- Gives a gloved fingertip enough friction to hold a 70 mm cup of 0.2 kg, together with the other digits.
- Sits under the pulp, on a cap of 0.5 mm knit. Datum: the actuator's last chamber, X toward the tip.
- The cap's underside has a 10 mm outer radius. Its open edge is at X = 4 mm, its dome starts at 13 mm, and it ends at 26 mm.
- Fingertip force: up to about 3 N. Friction wanted: 0.8.
- The pad must bend with the knit and must not peel at its edges.
- Quantity: 200 a year.

Knit alone is too slippery for a friction of 0.8, so the contact has to be rubber. I use silicone and cast it straight onto the cap. It soaks into the knit, which holds it better than glue would on so soft a ground.

The pad is 13 mm long and 16 mm wide. It starts at X = 4.5 mm, just clear of the open edge, and runs 4.5 mm onto the dome, so it still touches when the fingertip meets the cup at a slant. The width wraps well round the 10 mm radius, which allows for a finger that rolls a little.

It follows the cap at an even 1.5 mm, thin enough to flex with it. The corners have a 3 mm radius, because a sharp corner is where peeling would start. Friction against a real cup, dry and damp, is still to be tested.

The part in CadQuery (millimetres):

```python
"""Finger grip pad."""

import math
import cadquery as cq

NOSE_L, NOSE_H, NOSE_R = 13, 7, 9.5  # solid end inside the fingertip pocket
BASE_T = 4
POCKET_FROM, POCKET_T = 4, 0.5
PAD_FROM, PAD_T, PAD_R = 4.5, 1.5, 3  # grip pad under the pulp, where the digit fills the pocket
STALL, TIP, TAPER = 9.5, 25.5, (2, 0.5)
PAD_L, PAD_W = 13, 16
MIDDLE = (NOSE_H - BASE_T) / 2 - STALL


def girth(x, grow=0.0, shrink=1.0):
    """The outline round nose and fingertip, which pocket and band follow."""
    height = NOSE_H + BASE_T + 2 * STALL + 2 * grow
    width = 2 * (NOSE_R + grow)
    return cq.Workplane("YZ", origin=(x, 0, MIDDLE)).slot2D(height * shrink, width * shrink, 90)


def dome(grow):
    """The pocket's closed end, as sections that shrink toward the tip."""
    length = TIP + grow - NOSE_L
    steps = [math.sin(math.radians(a)) for a in (0, 12, 24, 36, 48, 60, 72, 82)]
    return [girth(NOSE_L + u * length, grow, (1 - u ** TAPER[0]) ** TAPER[1]).val() for u in steps]


def pocket_skin(grow):
    end = cq.Workplane(obj=cq.Solid.makeLoft(dome(grow)))
    return girth(POCKET_FROM, grow).extrude(NOSE_L - POCKET_FROM).union(end)


def pad_outline():
    """The grip pad seen from below, as a prism up to the middle of the pocket."""
    return (
        cq.Workplane("XY", origin=(PAD_FROM + PAD_L / 2, 0, MIDDLE))
        .rect(PAD_L, PAD_W)
        .extrude(-2 * STALL)
        .edges("|Z")
        .fillet(PAD_R)
    )


def make_grip_pad():
    """Black silicone, cast onto the pocket's underside and into its knit. Its origin is the last slot."""
    return (
        pocket_skin(POCKET_T + PAD_T)
        .intersect(pad_outline())
        .cut(pocket_skin(POCKET_T))
    )


result = make_grip_pad()
```
